Red trim that runs over a toy robot's head from ear to ear and carries two studs.

- Datum: middle of the head; x right, y forward, z up.
- The helmet below, of ABS painted silver, is a flattened ball, half-axes 58 mm across and 48 mm up. From x ±44.5 outward it becomes a round ear boss, whose top is at z 30.8 as far as x ±46.5, 26.5 at x ±47.8 and 23.5 at x ±55.5; the corners at x ±46.5 and ±47.8 are then rounded by about 3 mm.
- The ear caps begin at x ±55.5.
- Raised trim on the helmet begins at y +12 and y −13.
- Studs of 12 mm stand upright at x ±33, y 0. Their 3 mm pegs go on into 3.1 mm holes in the helmet.
- It must stand knocks when the robot falls on its head, 12 N at rest.
- 100,000 a year.

The helmet is a finished surface, so the band has to lie on it closely and hide its own fixing. I mould it in red ABS, which needs no paint and cements well to bare ABS. On the helmet's silver paint the joint would hold no better than the paint does, so the helmet must be masked under the band when it is sprayed, to about 1 mm inside the band's edges. The underside copies ball and ear bosses with less than 0.1 mm of gap.

It is about 21 mm wide, which nearly fills the room between the raised trim, and 2 mm thick at the crown. Between x 24 and 46 on each side it thickens to a pad, 4.3 mm deep at the stud, so each stud has a broad seat. A 3.1 mm hole through each pad lines up with the helmet's, and the stud's peg then pins band and helmet together while the cement sets.

The ends step down over the ear bosses, finish in small lugs and stop just short of the ear caps. No face is undercut, so the mould opens straight along z, with 1° on the edges. The pads' ends are 1.8 mm high at x ±24 and 2.4 mm at x ±46. Upright, they would drag as the band leaves the mould, so they lean in toward the top by just over 1°.

The part in CadQuery (millimetres):

```python
"""Head band."""

from math import sqrt
import cadquery as cq


def rect(u0, u1, v0, v1):
    return [(u0, v0), (u1, v0), (u1, v1), (u0, v1)]


def flipped(points):
    return [(-u, v) for u, v in reversed(points)]


def both(half):
    """A symmetric outline from its right half."""
    return half + flipped(half)


def closed(points):
    return points + points[:1]


DRAFT = 1.0
CEMENT = 0.08  # gap between cemented curved faces
PEG_HOLE = 3.1
HELMET_R = 58
HELMET_H = 48
HELMET_HALF = 55.5
EAR_BOSS = [(63, 25), (47.8, 32), (46.5, 37.2)]
EAR_BOSS_R = 3
BAND_HALF, BAND_T, BAND_PAD_T = 11, 2.2, 4
BAND_PAD = [(24, 54), (46, 38), (45.4, 70), (24.3, 70)]  # its ends lean in by just over 1 degree, to leave the mould
BAND_LUG = rect(50.5, 57, 25, 33)
STUD_X = 33


def crown(gap):
    """The crown's half section, grown by gap."""
    r = HELMET_R + gap * 1.1
    x = 49  # at 49 the crown's ends lie inside the bosses and leave no step
    y = sqrt(r**2 - x**2)
    return (
        cq.Workplane("XY")
        .moveTo(-x, 0)
        .lineTo(x, 0)
        .lineTo(x, y)
        .threePointArc((0, r), (-x, y))
        .close()
        .val()
    )


def bosses(gap):
    """The section through the ear bosses, grown by gap."""
    points = both([(EAR_BOSS[0][0], -5), *EAR_BOSS])
    face = cq.Face.makeFromWires(cq.Wire.makePolygon([cq.Vector(*p) for p in points], close=True))
    return face.fillet2D(EAR_BOSS_R, face.Vertices()).outerWire().offset2D(gap * 1.1)[0]


# Half the band's section through the ears
profile = (
    cq.Sketch()
    .polygon(closed(BAND_PAD))
    .polygon(closed(flipped(BAND_PAD)))
    .circle(HELMET_R + BAND_PAD_T * 1.1, mode="i")
    .face(crown(BAND_T))
    .face(bosses(BAND_T))
    .polygon(closed(BAND_LUG))
    .polygon(closed(flipped(BAND_LUG)))
    .clean()
    .face(crown(CEMENT), mode="s")
    .face(bosses(CEMENT), mode="s")
    .push([(0, 45)])
    .rect(2 * (HELMET_HALF + 1), 50, mode="i")
    .reset()
    .clean()
)
spun = cq.Workplane("XY").placeSketch(profile).revolve(360, (0, 0, 0), (1, 0, 0))

# The helmet is lower than it is deep.
squashed = spun.val().transformGeometry(
    cq.Matrix([[1, 0, 0, 0], [0, 1, 0, 0], [0, 0, HELMET_H / HELMET_R, 0], [0, 0, 0, 1]])
)

strip = (
    cq.Workplane("XY")
    .workplane(offset=16)
    .rect(2 * (HELMET_HALF - 0.3), 2 * BAND_HALF)
    .extrude(60 - 16, taper=DRAFT)
)
peg_holes = (
    cq.Workplane("XY")
    .workplane(offset=30)
    .pushPoints([(STUD_X, 0), (-STUD_X, 0)])
    .circle(PEG_HOLE / 2)
    .extrude(55 - 30)
)

result = cq.Workplane(obj=squashed).intersect(strip).cut(peg_holes)
```
